A hand-cranked screw needs a radial bearing where it passes the end wall of its aluminium housing. The journal is 9.95 mm in diameter. The wall is 10 mm thick there and can be bored to suit. On each of its faces sits a needle thrust bearing with washers of 24 outside and 10.2 inside; these carry all the axial load and need as much of the wall's face as possible to rest on.

The crank's overhang presses on the journal with up to 200 N, at about one turn a second and for a few dozen turns a day. Grease is allowed, as this is the air side. Nothing may rub on the thrust washers. 40 a year.

Slow, greased and lightly loaded: 200 N over 10 x 9.6 mm is 2.1 MPa, which suits a plain phosphor bronze bush. A rolling bearing would need a larger hole, and so take away the face on which the thrust washers rest.

For the same reason the wall is thin. The bush is 13.03 outside for a 13 mm bore, which leaves a seat 5.5 mm wide under each 24 mm washer, and the 0.03 interference holds it. The bore is reamed to 10.

It is 9.6 long in the 10 mm wall, so each end can stay 0.2 below the face and clear of the washers. Chamfers of 0.5 on the outside lead it in. It is turned from bar.

The model, in OpenSCAD:

```openscad
// Screw bush. Greased; it stays clear of the thrust bearing at each end.

$fn = 96;

EDGE = 0.5;
PLAY = 0.2;  // from each end of the bush to the wall's face
PRESS = 0.03;
SCREW_D = 10;
JOURNAL_D = 13;
JOURNAL_L = 10;

d = JOURNAL_D + PRESS;
hole = SCREW_D;
width = JOURNAL_L - 2 * PLAY;

rotate_extrude()
    polygon([
        [hole / 2, 0],
        [d / 2 - EDGE, 0],
        [d / 2, EDGE],
        [d / 2, width - EDGE],
        [d / 2 - EDGE, width],
        [hole / 2, width]
    ]);
```
